The group that uses our dredging robot wants to fix light instruments at least 2 m above the basin's floor. Design the free-standing upper member for them.

It is gripped by a clamp block with a 35 mm bore, between 1,293 and 1,357 above the floor. A collar of the same bore, 25 high, goes on it right under the block, so that it can't be drawn out upward. Nothing else holds it, and nothing limits its height. Instruments and water may push with 50 N sideways at the top. People slide it by hand when they change a set-up, and it is in and out of dirty water. Six a year.

A round tube slides in its clamp, takes instruments on any side and bends equally little in every direction. The clamp sets the outside at 35. The wall is 2.5, in 6061-T6, which is light to handle and can be anodised for the water.

It is 1,000 long. Its foot is at 1,268, level with the underside of the collar, so its top is at 2,268. That clears the 2 m with room for an instrument's own clamp.

From the block's top 911 stand free. With 50 N at the tip the moment is 46 N m, and on 1,937 mm³ that makes 24 MPa, about a tenth of the alloy's yield. The tip moves by 5 mm.

Both ends are cut square and chamfered by 0.3 for the hands that slide it. There are no holes, so it can be clamped at any height.

CAD program (build123d, mm):

```python
"""Upper pole. It stands along z; z = 0 is its foot, 1,268 above the floor."""

from build123d import *

EDGE_BREAK = 0.3  # on cut edges that a hand meets: small pieces are tumbled, large ones are chamfered
POLE_D = 35
POLE_T = 2.5
POLE_L = (1560, 1000)


def section(*points):
    """Half a turned section, as (radius, z) or (radius, z, chamfer)."""
    cut = []
    for before, point, after in zip(points[-1:] + points[:-1], points, points[1:] + points[:1]):
        here = Vector(point[0], 0, point[1])
        cut += [here + (Vector(p[0], 0, p[1]) - here).normalized() * point[2] for p in (before, after)] if len(point) > 2 else [here]
    return Face(Wire.make_polygon(cut))


outside = POLE_D
bore = POLE_D - 2 * POLE_T
length = POLE_L[1]
edge = EDGE_BREAK

broken = (edge,) if edge else ()
with BuildPart() as part:
    revolve(section((bore / 2, 0, *broken), (outside / 2, 0, *broken), (outside / 2, length, *broken), (bore / 2, length, *broken)), Axis.Z)

result = part.part
```
